- Three of these hold an encoder's reader board over two magnetic rings in a robot's wrist joint.
- Datum: the flat back of an aluminium motor case. It has Ø3 reamed holes, 4.5 mm deep, on a Ø48 circle.
- The reader's underside lies at 18 mm. Its sensors hang 0.6 mm below that, and the rings' faces are at 17 mm, so height decides the gap.
- The reader is 1 mm thick, with a Ø3.5 hole over each post. These holes also centre it, and it must come off for service.
- A Ø38 brake stands inside the circle, and the case ends at Ø57.
- Load: the reader's few grams, with vibration. 5,400 a year.

The sensor gap is only 0.4 mm, so the post's length between its two shoulders is the size that matters. Both shoulders are turned: 18 mm apart on a Ø5 body, which stays 2.5 mm clear of the brake.

The foot is Ø3.03 and 4 mm long. It presses into the reamed hole until the shoulder seats, with 0.5 mm left below for trapped air and chips. A threaded foot could seat on the same shoulder and give the same height, but its thread has play and would not place the nose, and it could turn out with the reader's screw at service.

At the top, a Ø3.48 nose centres the reader. It is 0.8 mm high under a 1 mm board, so the screw's head clamps the board and not the nose. An M2.5 thread runs 6 mm down through the nose.

Three such noses in three round holes are too many. Each has only 0.01 mm of play to a side, while holes in a drilled board are commonly out of place by 0.05 mm, so the reader can jam going on or coming off. The reader's designer is therefore asked to change two of them: one stays round at Ø3.5, the second becomes a slot 3.5 wide and 3.8 long that points at the first, and the third opens to Ø4. That leaves the third nose 0.26 mm to a side, since the errors of all three holes can add up there. The posts stay alike, and the Ø4.7 screw heads still cover all three.

303 stainless turns and taps cleanly in these small sizes, and needs no plating that would change the press fit.

CAD program (CadQuery, mm):

```python
"""Small reader post."""

import cadquery as cq

GEAR_PLAY = 0.02
PITCH = 0.45
POST_D = 5
POST_FOOT = (3, 4)
POST_NOSE = (3.5, 0.8)
POST_PRESS = 0.03
READER_SCREW = (2.5, 5)

post_l = 18

# Its foot is pressed into the motor case, and its nose locates the encoder's reader.
foot, nose = POST_FOOT[0] + POST_PRESS, POST_NOSE[0] - GEAR_PLAY

part = (
    cq.Workplane("XY")
    .circle(POST_D / 2)
    .extrude(post_l)
    .faces(">Z")
    .workplane()
    .circle(nose / 2)
    .extrude(POST_NOSE[1])
    .faces(">Z")
    .edges()
    .chamfer(0.2)
    .faces("<Z")
    .workplane()
    .circle(foot / 2)
    .extrude(POST_FOOT[1])
    .faces("<Z")
    .edges()
    .chamfer(0.3)
)

d, depth = READER_SCREW[0], READER_SCREW[1] + 1
part = part.faces(">Z").workplane().hole(d, depth)
# the core hole runs two pitches past the thread
part = part.faces(">Z").workplane().hole(d - PITCH, depth + 2 * PITCH)

result = part
```
